This piece stands at the nose of a camera quadcopter, one on each side, and carries the pivot of a tilting camera. It also holds the top deck above the main plate. 400 a year, the same piece left and right.

Datum: the foot of its vertical screw axis, on the main plate.

- Main plate at 0 and deck at 20 mm height; both end 4.2 mm ahead of the axis.
- M3 screws on the axis, 5.5 mm deep from below and 6 mm from above.
- Inner face 3 mm inboard of the axis.
- Pivot pin, 4.97 mm, held by an M3 screw and a 7 mm washer at each end, on the outer faces of the two pieces, and moved by hand between two places: 26.2 mm ahead and 4.5 up, or 10.3 ahead and 26.8 up.
- An M3 screw to a cross tie, 15 mm ahead and 10.3 up.
- A video unit begins 3.3 mm behind the axis.
- The camera's cradle swings about the pin and is wider than the pair of pieces. Its back is 5.8 mm ahead of the pin and its floor 4.2 mm below, with a 5 mm corner radius between them. It tilts from 20° down to 27° up at the lower place, and from 30° down to 40° up at the upper.
- Up to 60 N at the pin, in the plane of the piece.

Post and pivot bracket in one piece save a joint, and keep both pin places true to the deck. I mill it from 6061-T6 plate, mostly from one side.

The thickness follows from the vertical threads: 6 mm leaves 1.5 mm beside an M3 thread, and puts the axis in the middle, so one piece serves both sides. The threads are 7 mm deep.

The two eyes are bored 5.00 mm for a sliding pin and have a 4.5 mm outer radius. The 2 mm ring has 2 x 2 x 6 = 24 mm² beside the pin, so 60 N gives 2.5 MPa. The lower eye's centre, 4.5 mm up, puts its round just level with the foot. Between the eyes the front slopes at 30° and turns up with a 10 mm radius, which leaves the cradle's corner 0.25 mm at 30° down.

Behind the upper eye the outline steps down to the deck's seat. The step stands 1.6 mm ahead of the deck, and its 1.6 mm corner radius ends where the deck begins. The rear edges are rounded by 2 mm, beside the video unit.

The part in CadQuery (millimetres):

```python
"""Cheek, laid on its side: x to the rear and y up from the foot of the screw axis, z across from mid-thickness."""

import math
import cadquery as cq

ARM_T, PLATE_T, BAY_H = 8, 2.5, 20
ARM_SCREW_L = 16
ARM_Z = ARM_SCREW_L - PLATE_T - ARM_T  # underside of the arms; the aircraft stands on the tips of their screws
ARM_TOP = ARM_Z + ARM_T
BAY_Z = ARM_TOP + PLATE_T
CHEEK_X = -94.3
M3_HOLE = 3.2
POST_THREAD = 7
POST_DRILL = 8.5
CHEEK_T, EYE_RADIUS, PIN_D = 6, 4.5, 5
LOW_EYE, HIGH_EYE, SPACER_AT = (-120.5, BAY_Z + EYE_RADIUS), (-104.6, BAY_Z + 26.8), (-109.3, BAY_Z + 10.3)
CHEEK_SLOPE, CHEEK_SWEEP, CHEEK_STEP, CHEEK_ROUND = 30, 10, 1.6, 2


def polar(r, angle):
    """The point r along a ray."""
    return r * math.cos(math.radians(angle)), r * math.sin(math.radians(angle))


def on_cheek(place):
    return place[0] - CHEEK_X, place[1] - BAY_Z


def cheek_blank():
    """Seen from the left, about the foot of its post."""
    (lx, lz), (hx, hz), rear = on_cheek(LOW_EYE), on_cheek(HIGH_EYE), CHEEK_T / 2
    brow = polar(EYE_RADIUS, 90 + CHEEK_SLOPE)
    brow = (lx + brow[0], lz + brow[1])
    throat = (hx - EYE_RADIUS, brow[1] + (hx - EYE_RADIUS - brow[0]) * math.tan(math.radians(CHEEK_SLOPE)))
    step = (hx + EYE_RADIUS, BAY_H)
    return (
        cq.Workplane("XY")
        .moveTo(lx, 0)
        .lineTo(rear, 0)
        .lineTo(rear, BAY_H)
        .lineTo(*step)
        .lineTo(hx + EYE_RADIUS, hz)
        .threePointArc((hx, hz + EYE_RADIUS), (hx - EYE_RADIUS, hz))
        .lineTo(*throat)
        .lineTo(*brow)
        .threePointArc((lx - EYE_RADIUS, lz), (lx, 0))
        .close()
        .extrude(CHEEK_T / 2, both=True)
        .edges("|Z")
        .edges(cq.selectors.NearestToPointSelector((*throat, 0)))
        .fillet(CHEEK_SWEEP)
        .edges("|Z")
        .edges(cq.selectors.NearestToPointSelector((*step, 0)))
        .fillet(CHEEK_STEP)
    )


cheek = cheek_blank().faces(">X").edges("|Y").fillet(CHEEK_ROUND)

side = cq.Workplane("XY").workplane(offset=CHEEK_T / 2)
cheek = cheek.copyWorkplane(side).pushPoints([on_cheek(LOW_EYE), on_cheek(HIGH_EYE)]).hole(PIN_D)
cheek = cheek.copyWorkplane(side).pushPoints([on_cheek(SPACER_AT)]).hole(M3_HOLE)

for end in (cq.Workplane("XZ"), cq.Workplane("ZX").workplane(offset=BAY_H)):  # the cheek is the front post
    cheek = cheek.copyWorkplane(end).pushPoints([(0, 0)]).hole(3, POST_THREAD)
    cheek = cheek.copyWorkplane(end).pushPoints([(0, 0)]).hole(2.5, POST_DRILL)

result = cheek
```
